Two light beams, 32 mm apart, pass from lenses on top of a deck down through the deck and a heated plate into a warm, damp chamber. Moisture must not reach the lenses. Each beam hole in the plate is covered by a glass pane of 16 mm diameter, 1 mm thick, lying on top of the plate. A foil heater 0.3 mm thick surrounds the panes, with 18 mm holes round them. The deck's flat underside is 4.7 mm above the foil, with beam holes of 15 and 10 mm. This part encloses the space between panes and deck. It sees up to 60 °C at the foil and is closed once, at assembly. Quantity: 1,000 a year.

The space to enclose is two short wells between flat faces. A thick foam block with two holes does this in one piece and takes up the tolerance of the plate's hanging. It is die cut from soft, black closed-cell EPDM foam: open cells would let the damp air through to the lenses, and EPDM stands the 60 °C.

At 7 mm thick and squeezed to 4.7 mm, it is compressed by a third, so it still presses if one end of the plate hangs lower. The holes are 18 mm, matching the foil's, which leaves 1 mm round each pane and keeps the foam out of both beams.

The outline, 30 x 62 mm with 10 mm corners, leaves at least 6 mm of foam round the holes, enough to stay upright when squeezed. Between the holes 14 mm remains, which also stops light crossing from one beam to the other.

CAD program (FreeCAD, mm):

```python
"""Lens seal. With the two warm panes it shuts the lenses off from the chamber's damp air."""

import FreeCAD as App
import Part
from FreeCAD import Vector

PANE_D = 16
LENS_SEAL_T = 7
AXIS_Y = -65
ABS_Y = 32
BEAMS = [(0, AXIS_Y), (0, AXIS_Y + ABS_Y)]

width, length = 30, ABS_Y + 30
middle_y = AXIS_Y + ABS_Y / 2

seal = Part.makeBox(width, length, LENS_SEAL_T, Vector(-width / 2, middle_y - length / 2, 0))
corners = [e for e in seal.Edges if e.BoundBox.ZLength > LENS_SEAL_T / 2]
seal = seal.makeFillet(10, corners)

holes = [Part.makeCylinder((PANE_D + 2) / 2, LENS_SEAL_T, Vector(x, y, 0)) for x, y in BEAMS]
result = seal.cut(holes)
Part.show(result)
```
